- Links a crank to the fingers of a toy claw. Origin on the crank's axis, y toward the fingers, z from the crank wheel's face, x to the right as seen from the wheel (a left-handed frame); mm.
- Crank: 7.6 round eccentric, 1.7 off its axis, endless turning.
- Finger pin: 2.6 across, at (9.2, 57.8) when the eccentric stands at +x. It swings about (16.9, 61).
- Free height: z 0 to 3.4.
- In the way: a 5.3 post at (8.9, 45.5). The only passage through the wrist is x 12.9 to 19.1, between y 34 and 41.
- The fingers may be blocked anywhere. The crank must still turn, and the force must stay under 6 N.
- The crank end also works a switch plunger, whose tip rests at x −5. It needs 0.5 of press near where the eccentric passes ±y, and takes 2.5 at most.
- Indoors; 100,000 a year.

A straight rod would hit the post, and it would jam the crank as soon as the fingers met something. So the rod swings out through the wrist's passage, and a hairpin between crank and wrist works as a spring.

Acetal suits it: it bends repeatedly and runs dry on its pins. A single bow through the passage, 1.8 mm wide and 2.6 mm high, wouldn't free the crank. It starts at about 1.3 N per mm, but it flattens as it is pulled and so loses its lever. If the fingers are blocked for the whole 3.4 mm stroke, it needs about 11 N, where 6 N is allowed. The lever is then about 6 mm, and the bend 11 × 6 = 66 N mm on a section modulus of 1.4 mm³, or 47 MPa. Such a bow would also move about 4.5 mm sideways in the wrist's passage, where it has 2.2 mm at best: it would strike the wall, and the crank could jam.

The hairpin has the same section. It reaches out to x −7 with its legs at y 14 and 23, and stays over 1 mm clear of the gearbox's post at (−12.2, 9.2). Its lever is 11.6 mm, and still about 10.4 mm when it is pulled by the whole stroke. That takes about 4.3 N, and the bend is 4.3 × 10.4 = 45 N mm, or 32 MPa.

From the hairpin the strip runs to x 16.3 and on through the wrist to the finger pin, 2.6 mm wide, so that it bends less than 0.5 mm sideways in the passage. The crank also swings it there, further to −x than to +x. In the middle, at x 16, it would come within 0.2 mm of the wall; at x 16.3 it keeps about 0.5 mm on both sides, wherever the fingers are blocked. All bends have a radius of 1 mm, as every squeeze puts their inner corners in tension. Life under repeated squeezing is to be tested.

The large eye has a 7.8 mm bore and is 11 mm outside. That edge presses the plunger by 0.5 mm near the two ends of the stroke and by 2.2 mm at most, so no separate cam is needed. The small eye has a 2.8 mm bore. The flat shape comes from a plain two-plate mould.

The part in OpenSCAD (millimetres):

```openscad
// Push rod. Its hairpin gives way when the fingers meet something hard: over the whole stroke it pulls about 4.3 N and bears 32 MPa.
//
// Drawn in the left forearm's frame, not from the crank: the crank's axis runs along y at x -3.9, z -46.0. The fingers lie toward -z (v in the code is -z).
// The crank wheel's face is at y -9.3, and the rod lies beyond it, toward -y.

$fn = 96;

COARSE = 0.8;
PINION = 10;
WRIST_WHEEL = 24;
WRIST_AXIS_ANGLE = -100.5;
WRIST_CENTRES = COARSE * (PINION + WRIST_WHEEL) / 2;
CLAW_BOX_AT = [9.5, 48.5];
CRANK_THROW = 1.7;
ROD_LEVEL = [9.6, 12.2];
FINGER_LEVER = [5.3, 103.8];
// the middle of the wrist's passage, the width of the rod's hairpin, and its eye on the crank
ROD_X = 12.1;
ROD_W = 1.8;
ROD_EYE_D = 11;
// x of its tip, v of its two legs; the radius of all bends
HAIRPIN = [-10.9, 60, 69];
BEND_R = 1;
// the strip through the wrist; it is set off the middle, as the crank swings it further to -x
STRIP_X = ROD_X + 0.3;
STRIP_W = 2.6;

BEND_STEPS = 24;

function polar(radius, degrees) = radius * [cos(degrees), sin(degrees)];
function unit(v) = v / norm(v);
function reversed(points) = [for (k = [len(points) - 1 : -1 : 0]) points[k]];

// An open line moved sideways, to its left.
function beside(line, distance) = [
    for (k = [0 : len(line) - 1])
        let (
            i = max(k, 1),
            j = min(k + 1, len(line) - 1),
            a = unit(line[i] - line[i - 1]),
            b = unit(line[j] - line[j - 1]),
            way = a + b
        )
        line[k] + [-way.y, way.x] * distance / (1 + a * b)
];

// The arc that rounds the corner at here.
function bend(before, here, after, radius) =
    let (
        back = unit(before - here),
        on = unit(after - here),
        half = acos(back * on) / 2,
        inward = unit(back + on),
        centre = here + inward * radius / sin(half),
        middle = atan2(-inward.y, -inward.x),
        reach = sign(cross(back, on)) * (90 - half)
    )
    [for (k = [0 : BEND_STEPS]) centre + polar(radius, middle + reach * (1 - 2 * k / BEND_STEPS))];

// An open line with its bends rounded.
function rounded(line, radius) = [
    line[0],
    for (k = [1 : len(line) - 2]) each bend(line[k - 1], line[k], line[k + 1], radius),
    line[len(line) - 1]
];

// A strip along an open line, with its bends rounded and its ends square.
module bent(line, width, radius) {
    polygon(concat(
        rounded(beside(line, width / 2), radius),
        reversed(rounded(beside(line, -width / 2), radius))
    ));
}

// A place in the gearbox's plan, as the left forearm's x and v.
function in_claw_box(x, y) = [CLAW_BOX_AT[0] + y, CLAW_BOX_AT[1] + x];

wrist_axis = polar(WRIST_CENTRES, WRIST_AXIS_ANGLE);
crank_pin = in_claw_box(wrist_axis.x, wrist_axis.y + CRANK_THROW);

low = ROD_LEVEL[0];
high = ROD_LEVEL[1];
hairpin_x = HAIRPIN[0];
near = HAIRPIN[1];
far = HAIRPIN[2];
hairpin = [crank_pin, [0, near], [hairpin_x, near], [hairpin_x, far], [3, far]];
// it starts where the line of pull crosses the leg, as nothing bends there
strip = [[1, far], [STRIP_X, far], [STRIP_X, 94.5], FINGER_LEVER];

module link() {
    difference() {
        union() {
            bent(hairpin, ROD_W, BEND_R);
            bent(strip, STRIP_W, BEND_R);
            translate(crank_pin) circle(d = ROD_EYE_D);
            translate(FINGER_LEVER) circle(d = 5);
        }
        translate(crank_pin) circle(d = 7.6 + 0.2);
        translate(FINGER_LEVER) circle(d = 2.8);
    }
}

// x stays, v runs along -z and the height along -y
rotate([90, 0, 0])
    mirror([0, 1, 0])
        translate([0, 0, low])
            linear_extrude(height = high - low)
                link();
```
